Background: a driverless truck keeps its computers in a cabinet beside the seat. This part forms the cabinet's upright walls; lids, door and inner plates are separate.

Datum: truck's rear face, centreline and floor; x forward, y left, z up, mm.

- A guard post fills x 266 to 388 at the cabinet's outer face, y -659. The wall behind the post must reach it with a small gap. Ahead of the post the outer face stays open for a door.
- Modules take x 452 to 658 and z 1,535 to 2,058. With cables and door fittings they need 190 of depth.
- Room: seat back at y -436, cover below up to z 1,402, roof at z 2,166, cab front at x 700.
- The rear outer corner is at head height for people walking by: radius at least 30.
- The walls carry no modules. Indoor dust.
- 120 a year.

Since the modules hang elsewhere, these walls only enclose. Sheet of 2 mm DC01 does that, and laser cutting and three bends make all the walls from one blank, with no upright seam between them to weld or seal.

Seen from above, the sheet starts at the door's front edge, runs inward, passes behind the modules, comes back out and turns towards the post. It stops 2 mm short of the post, so paint and tolerances don't clash. Left open, that slot, 2 mm wide and 705 mm high, would let dust in, so a bead of elastic sealant closes it once the cabinet is in place. The bead runs on along the edges of both lids where they pass the post, and has to be cut if the cabinet comes off. The inside is 203 mm deep.

The back wall stands at y -452, 16 mm from the seat. From z 1,410 to 2,115 the shell clears the cover below by 8 mm and leaves 51 mm under the roof for cables.

The two inner corners have a tight 5 mm outside radius to keep room for the plates. The exposed rear corner has 36 mm.

The model, in build123d:

```python
"""Cabinet shell. X and Y are the truck's; Z runs up from the shell's lower edge, 1410 above the floor."""

import math
from build123d import *

BODY_HALF = 690
SHELL_T = 6
INSIDE = BODY_HALF - SHELL_T
PAD_T = 25
PAD_W = 122
POST_Y = INSIDE - PAD_T  # outer face of the guard posts
POST_XS = (327, 236)
CABINET_X = (205, 684)
CABINET_Y = -452
CABINET_Z = (1410, 2115)
CABINET_T = 2
POST_EDGES = (POST_XS[0] - PAD_W / 2, POST_XS[0] + PAD_W / 2)


def rounded_edges(corners, closed=True):
    """Lines and arcs through corners (x, y) or (x, y, radius)."""
    points, ends, edges = [Vector(c[0], c[1]) for c in corners], [], []
    for k, corner in enumerate(corners):
        here = points[k]
        if len(corner) < 3 or not corner[2]:
            ends.append((here, None, here))
            continue
        back, on = (points[k - 1] - here).normalized(), (points[(k + 1) % len(points)] - here).normalized()
        half = math.acos(back.dot(on)) / 2
        reach = corner[2] / math.tan(half)
        ends.append((here + back * reach, here + (back + on).normalized() * corner[2] * (1 / math.sin(half) - 1), here + on * reach))
    for k, (start, middle, end) in enumerate(ends):
        following = ends[(k + 1) % len(ends)][0]
        if middle is not None:
            edges.append(Edge.make_three_point_arc(start, middle, end))
        if (following - end).length > 1e-4 and (closed or k + 1 < len(ends)):
            edges.append(Edge.make_line(end, following))
    return edges


def face_of(corners):
    face = Face(Wire(rounded_edges(corners)))
    return face if face.normal_at().Z > 0 else -face


def beside(path, gap):
    """The open path that runs `gap` to the left of another."""
    points, result = [Vector(c[0], c[1]) for c in path], []
    lefts = [Vector(0, 0, 1).cross((b - a).normalized()) for a, b in zip(points, points[1:])]
    for k, corner in enumerate(path):
        a, b = lefts[max(k - 1, 0)], lefts[min(k, len(lefts) - 1)]
        moved = points[k] + (a + b) * (gap / (1 + a.dot(b)))
        result.append((moved.X, moved.Y, corner[2] - math.copysign(1, a.cross(b).Z) * gap if len(corner) > 2 and corner[2] else 0))
    return result


def outline(*corners, mode=Mode.ADD):
    add(face_of(corners), mode=mode)


def bent(path, thickness):
    """The section of a bent sheet, which lies to the left of its path."""
    outline(*path, *reversed(beside(path, thickness)))


CABINET_PATH = [(CABINET_X[1], -POST_Y), (CABINET_X[1], CABINET_Y, 5), (CABINET_X[0], CABINET_Y, 5), (CABINET_X[0], -POST_Y, 36), (POST_EDGES[0] - 2, -POST_Y)]  # sealant fills the 2 mm beside the post

with BuildPart() as part:
    with BuildSketch():
        bent(CABINET_PATH, CABINET_T)
    extrude(amount=CABINET_Z[1] - CABINET_Z[0])

result = part.part
```
